This is the lowest layer of the driven-along jaw in a ball gripper; it takes its motion from the other jaw and carries half the ball. From its pivot, a fixed 4.4 mm bush, the other jaw's pivot lies 28 mm to the inside. That jaw has gear teeth of module 2, 20°, 14 to the full circle, with a tooth on the line of centres when shut. Both open by 60°. Three M3 posts carry the layers above, at 22.9, 56.7 and 88.2 mm ahead of the pivot and 9.1, 18.3 and 2.8 mm to the outside. The ball, 57.15 mm and 170 g, is centred 52 mm ahead, 14 mm to the inside and 24.5 mm above this layer's top face. The drive can stall at 1 N m. One hundred a year.

Gear, pivot and ball support all lie in one plane, so one flat piece of 2 mm 5052-H32 does all three. The laser cuts the outline and teeth; the pivot is drilled and reamed to 4.5 mm, because it sets the gears' mesh.

Six teeth cover the 60° of travel with some to spare at both ends. They are set half a pitch off the line of centres, to meet the other jaw's tooth. Stall puts 1 N m/14 mm = 71 N on one tooth. The usual form factor of 0.28 would flatter it, as the tooth has no root fillet and is only 2.8 mm thick at its root. Square to the flank the force is 71/cos 20° = 76 N. At the tip it leans by 31°, so 76 x cos 31° = 65 N bends the tooth, 3.9 mm above the root. That is 6 x 65 x 3.9/(2 x 2.8²) = 97 MPa, half of yield. A backlash of 0.3 mm allows for the laser's edge.

A curved strip 10 mm wide links the three posts. Inside it the sheet is filled in to a straight edge 14.7 mm from the ball's axis. That is the ball's radius at this height: √(28.6² - 24.5²). So the ball rests on the edge by its own weight, and the jaw needn't squeeze.

CAD program (CadQuery, mm):

```python
"""Jaw idler tier.

The origin is on the pivot's axis; -x points ahead and +y to the inside. The piece is fitted turned over, so its top face is z = 0.
"""

import math
import cadquery as cq

CLEAR = 3.4  # clearance hole for M3
SHEET = 2
SHELF_Z = 158
SERVO_EAR_T = 2.5
HORN_FACE = 17
SWING_SERVO_Z = SHELF_Z + SERVO_EAR_T
SPACER_L = 8  # from the horn down to the arm
ARM_TOP = SWING_SERVO_Z - HORN_FACE - SPACER_L
JAW_X = -117
MODULE = 2
TEETH = 14
BACKLASH = 0.3
JAW_Y = MODULE * TEETH / 2
FRAME_H = 44
SERVO_POST = 10
JAW_SERVO_Z = ARM_TOP - FRAME_H + SHEET + SERVO_POST + SERVO_EAR_T
POST_L = 15
TIER_Z = [JAW_SERVO_Z - HORN_FACE - SHEET + k * (POST_L + SHEET) for k in range(4)]
PIVOT_HOLE = 4.5
BALL_D = 57.15  # pool ball
BALL_AHEAD = 52
GRIP_R = math.sqrt((BALL_D / 2) ** 2 - (POST_L / 2) ** 2)  # the ball is caught between two tiers
TIER_R = 49.5
TIER_W = 10
TIER_NECK = 17
TIER_CENTRE = (-BALL_AHEAD, TIER_R - TIER_W / 2 - GRIP_R + JAW_Y)  # from the jaw's pivot
POST_ANGLES = (-36, 5.5, 47)
TIER_TIP = (58, 1.5)  # angle and radius of the point
BALL_AT = (JAW_X - BALL_AHEAD, 0, TIER_Z[1] + SHEET + POST_L / 2)
CRADLE = math.sqrt((BALL_D / 2) ** 2 - (BALL_AT[2] - TIER_Z[0] - SHEET) ** 2)  # the lowest tiers reach under the ball and carry it


def polar(radius, degrees):
    return radius * math.cos(math.radians(degrees)), radius * math.sin(math.radians(degrees))


def tier_point(angle, out=0):
    """A point on the middle line of the jaw's strip, or so far outside it, from the jaw's pivot."""
    x, y = polar(TIER_R + out, -90 - angle)
    return TIER_CENTRE[0] + x, TIER_CENTRE[1] + y


POSTS = [tier_point(a) for a in POST_ANGLES]


def tier_outline(eye):
    """The curved, pointed strip of a jaw; it runs on to the eye at the pivot and is filled in under the ball."""
    last, (tip, point) = POST_ANGLES[-1], TIER_TIP
    start = POST_ANGLES[0] - 10
    middle = (start + last) / 2
    half = TIER_W / 2
    strip = (
        cq.Workplane("XY")
        .moveTo(*tier_point(start, half))
        .threePointArc(tier_point(middle, half), tier_point(last, half))
        .tangentArcPoint(tier_point(last, -half), relative=False)
        .threePointArc(tier_point(middle, -half), tier_point(start, -half))
        .tangentArcPoint(tier_point(start, half), relative=False)
        .close()
        .extrude(SHEET)
    )
    pointed_end = (
        cq.Workplane("XY")
        .moveTo(*tier_point(last, half))
        .threePointArc(tier_point((last + tip) / 2, half - 1), tier_point(tip, point))
        .threePointArc(tier_point(tip + 1.2), tier_point(tip, -point))
        .lineTo(*tier_point(last, -half))
        .close()
        .extrude(SHEET)
    )
    neck = (
        cq.Workplane("XY")
        .polyline([(0, 1.5), (-TIER_NECK, 1.5), (-TIER_NECK - 3, -eye + 0.5), (-TIER_NECK, -eye), (0, -eye)])
        .close()
        .extrude(SHEET)
    )
    fill = (
        cq.Workplane("XY")
        .center(*TIER_CENTRE)
        .circle(TIER_R - 2)
        .extrude(SHEET)
        .intersect(
            cq.Workplane("XY")
            .center(TIER_CENTRE[0], JAW_Y - CRADLE - TIER_R / 2)
            .rect(2 * TIER_R, TIER_R)
            .extrude(SHEET)
        )
    )
    post_holes = cq.Workplane("XY").pushPoints(POSTS).circle(CLEAR / 2).extrude(SHEET)
    return (
        strip.union(pointed_end)
        .union(cq.Workplane("XY").circle(eye).extrude(SHEET))
        .union(neck)
        .union(fill)
        .cut(post_holes)
    )


def gear_tooth():
    """An involute tooth of 20 degrees, on +x."""
    pitch, pressure = JAW_Y, math.radians(20)
    base, root, tip = pitch * math.cos(pressure), pitch - 1.25 * MODULE, pitch + 0.9 * MODULE

    def flank(r, s):
        roll = math.acos(base / r)
        half = (math.pi * MODULE - BACKLASH) / (4 * pitch) + math.tan(pressure) - pressure - math.tan(roll) + roll
        return polar(r, s * math.degrees(half))

    foot = math.degrees(math.atan2(*flank(base, 1)[::-1]))
    return (
        cq.Workplane("XY")
        .moveTo(*polar(root - 1, -foot))
        .lineTo(*flank(base, -1))
        .threePointArc(flank((base + pitch) / 2, -1), flank(pitch, -1))
        .threePointArc(flank((pitch + tip) / 2, -1), flank(tip, -1))
        .lineTo(*flank(tip, 1))
        .threePointArc(flank((pitch + tip) / 2, 1), flank(pitch, 1))
        .threePointArc(flank((base + pitch) / 2, 1), flank(base, 1))
        .lineTo(*polar(root - 1, foot))
        .close()
        .extrude(SHEET)
    )


tier = tier_outline(JAW_Y - 1.25 * MODULE)
tooth = gear_tooth()
for k in range(-1, 5):
    tier = tier.union(tooth.rotate((0, 0, 0), (0, 0, 1), 90 - (k - 0.5) * 360 / TEETH))
tier = tier.cut(cq.Workplane("XY").circle(PIVOT_HOLE / 2).extrude(SHEET))

result = tier
```
